At the end of a microscope's boom, this piece joins a level pivot shaft to the upright housing of the head's swivel, and so carries everything below: 275 N, with a moment of up to 60 N m in any direction. From the shaft's axis, the shaft offers a 62 mm flange with a 20 mm spigot 5 mm long, four M6 clearance holes on a 48 mm circle at 45° and two 6 mm dowel holes on the same circle, above and below; the housing's axis is 69 mm to the right, and its flat, 42 mm wide and reaching from 56 mm below to 35 mm above, has M6 threads 12 mm to each side, 1 mm above and 43 mm below. A plastic cover, whose left wall has its inner face 35.5 mm from the shaft's axis, is screwed on there by two M4 screws, 12.7 mm behind the housing's flat, level with the shaft's axis and 38 mm below; the shaft's length can follow this piece, and 300 are made a year.

Two parallel faces with bolt patterns side by side make this a plate, milled from 25.4 mm 6061-T6 and painted. It measures 126.5 × 87 mm and stays 2 mm inside the housing's flat at top and bottom.

The thickness comes from the screws. On the shaft's side, M6 threads go 14 mm deep without breaking through. On the housing's side, the heads sink 10.4 mm from the back, and 15 mm of plate remains under them.

Twist about the shaft goes through the two dowels: 60 / 0.048 = 1.25 kN each, or 44 MPa in a 6 mm pin. The spigot's hole centres the shaft. Tipping the housing off its flat is worst sideways, where the pairs of screws are only 24 mm apart: 60 / 0.024 = 2.5 kN, or 1.25 kN a screw.

All main holes are cut from the back, so both patterns keep their places to each other. Only the cover's two threads, in the left edge, need a jig.

The part in CadQuery (millimetres):

```python
"""Tip bracket: x to the right, y up and z to the front, from the shaft's axis; z = 0 is the boom's middle plane, and the plate's back lies on z = 90.6."""

import math
import cadquery as cq

PITCH = {2: 0.4, 2.5: 0.45, 3: 0.5, 4: 0.7, 5: 0.8, 6: 1, 8: 1.25, 10: 1.5, 12: 1.75, 16: 2}
CLEAR = {2: 2.4, 2.5: 2.9, 3: 3.4, 4: 4.5, 5: 5.5, 6: 6.6, 8: 9, 10: 11}
SINK = {3: 6.5, 4: 8, 5: 10, 6: 11, 8: 15, 10: 18}  # counterbores
TIGHT = 0.02
AXIS_2 = (27, 100, 1003)  # only the 100 counts here: how far the boom's middle plane lies behind the stand's upright axis
SWIVEL_AT, SWIVEL_Y = (69, -89), -62  # the housing's axis and lower end, from the shaft's axis; the housing's axis from the stand's, to the back
SWIVEL_FLAT = 46
SWIVEL_SCREWS = ((-12, 46), (12, 46), (-12, 90), (12, 90))
TIP_PLATE, TIP_PCD = 25.4, 48


def polar(r, degrees, centre=(0, 0)):
    return centre[0] + r * math.cos(math.radians(degrees)), centre[1] + r * math.sin(math.radians(degrees))


def circle_of(d, count, start=0):
    return [polar(d / 2, start + 360 * k / count) for k in range(count)]


def drilled(body, plane, points, d, depth):
    """Holes from the plane along its normal, which points into the body."""
    return body.cut(cq.Workplane(plane).pushPoints(points).circle(d / 2).extrude(depth))


def tapped(body, plane, points, m, depth):
    """Threads at their major diameter; under a blind one the core hole runs on for two pitches."""
    body = drilled(body, plane, points, m, depth)
    return drilled(body, plane, points, round(m - PITCH[m], 1), depth + 2 * PITCH[m])


def reamed(body, plane, points, d, depth):
    """Blind holes for dowels; the pilot hole runs on under them."""
    body = drilled(body, plane, points, d - TIGHT, depth)
    return drilled(body, plane, points, d - 0.2, depth + 1)


def sunk(body, plane, points, m, depth, sink):
    body = drilled(body, plane, points, CLEAR[m], depth)
    return drilled(body, plane, points, SINK[m], sink)


TIP_FRONT = AXIS_2[1] - SWIVEL_Y - SWIVEL_FLAT
TIP_BACK = TIP_FRONT - TIP_PLATE
TIP_LEFT = -35.5
TIP_PINS, TIP_PIN_DEEP = circle_of(TIP_PCD, 2, 90), 12
TIP_SCREWS = [(SWIVEL_AT[0] + x, SWIVEL_AT[1] + z) for x, z in SWIVEL_SCREWS]
TIP_COVER_SCREWS = [(y, TIP_BACK + TIP_PLATE / 2) for y in (-38, 0)]


def make_tip_bracket():
    bracket = (
        cq.Workplane("XY", origin=(TIP_LEFT, -54, TIP_BACK))
        .box(SWIVEL_AT[0] + 22 - TIP_LEFT, 33 + 54, TIP_PLATE, centered=False)
        .edges("|Z")
        .fillet(6)
    )
    back = cq.Plane.named("XY", origin=(0, 0, TIP_BACK))
    left = cq.Plane.named("YZ", origin=(TIP_LEFT, 0, 0))
    bracket = drilled(bracket, back, [(0, 0)], 20 + TIGHT, TIP_PLATE)
    bracket = tapped(bracket, back, circle_of(TIP_PCD, 4, 45), 6, 14)
    bracket = reamed(bracket, back, TIP_PINS, 6, TIP_PIN_DEEP)
    bracket = sunk(bracket, back, TIP_SCREWS, 6, TIP_PLATE, 10.4)
    return tapped(bracket, left, TIP_COVER_SCREWS, 4, 9)


result = make_tip_bracket()
```
